Two angled connectors stand on top of a servo motor's rear shield, and this plate carries them, so that they can be wired before they are fixed down. Take as zero a point on the shield's flat seat 27 mm ahead of its rear face, with y toward the shaft end: the seat is 77 mm wide and ends at y 27.5, lead holes lie at x 14, y 9 and x -14, y -12, and a foam gasket fills a pocket 55 x 47 mm centred at y -1.5. Each connector has a 25.5 mm square flange, a 17 mm body reaching down through the plate, and M2.5 screws on a 19.8 mm square; another part clamps onto the shield's rear face and must not touch the plate, which sees splash and the tug of cables, in 3000 motors yearly.

This is a flat piece with holes, so at 3000 a year I laser-cut the blank from 5052-H32 sheet and drill, countersink and tap it in a jig; no press tool is needed.

It is 3 mm thick, which gives the eight M2.5 threads 3 mm of length and keeps the plate flat over the foam. The connector bodies pass through 17.5 mm holes.

Four M3 screws hold it, 30.5 mm to either side, outside the gasket's pocket, so none of them opens a way into the motor. They are countersunk; their heads clear the connector flanges by about 0.4 mm and lie flush.

The plate measures 76 x 53.5 mm. Its rear edge stops 0.5 mm ahead of the shield's face, so the part clamped there rests on the shield alone.

The model, in CadQuery:

```python
"""Connector plate."""

import cadquery as cq

CLEAR = {2.5: 2.9, 3: 3.4, 4: 4.5, 5: 5.5}
PLATE_W, PLATE_L, PLATE_T, PLATE_R = 76, 54, 3, 5
PLATE_GAP = 0.5  # the plate ends so far before the shield's rear face, so that the part clamped there lands on the shield alone
PLATE_SCREWS = [(x, y) for y in (17, -20) for x in (30.5, -30.5)]  # across, toward the shaft
CONNECTORS = [(14, 9), (-14, -12)]  # power, signal
CONNECTOR_PITCH = 19.8
TAIL_HOLE = 17.5


def square_of(pitch, centre=(0, 0)):
    return [(centre[0] + i * pitch / 2, centre[1] + j * pitch / 2) for i, j in ((1, 1), (-1, 1), (-1, -1), (1, -1))]


CONNECTOR_SCREWS = [p for centre in CONNECTORS for p in square_of(CONNECTOR_PITCH, centre)]

COUNTERSINK_D = 6.72  # ISO 10642 M3

plate = (
    cq.Workplane("XY")
    .center(0, PLATE_GAP / 2)
    .rect(PLATE_W, PLATE_L - PLATE_GAP)
    .extrude(PLATE_T)
    .edges("|Z and >Y")
    .fillet(PLATE_R)
    .edges("|Z and <Y")
    .fillet(1.5)
    .faces(">Z")
    .workplane(origin=(0, 0, PLATE_T))
    .pushPoints(CONNECTORS)
    .hole(TAIL_HOLE)
    .pushPoints(CONNECTOR_SCREWS)
    .hole(2.5)
    .pushPoints(PLATE_SCREWS)
    .cskHole(CLEAR[3], COUNTERSINK_D, 90)
)

result = plate
```
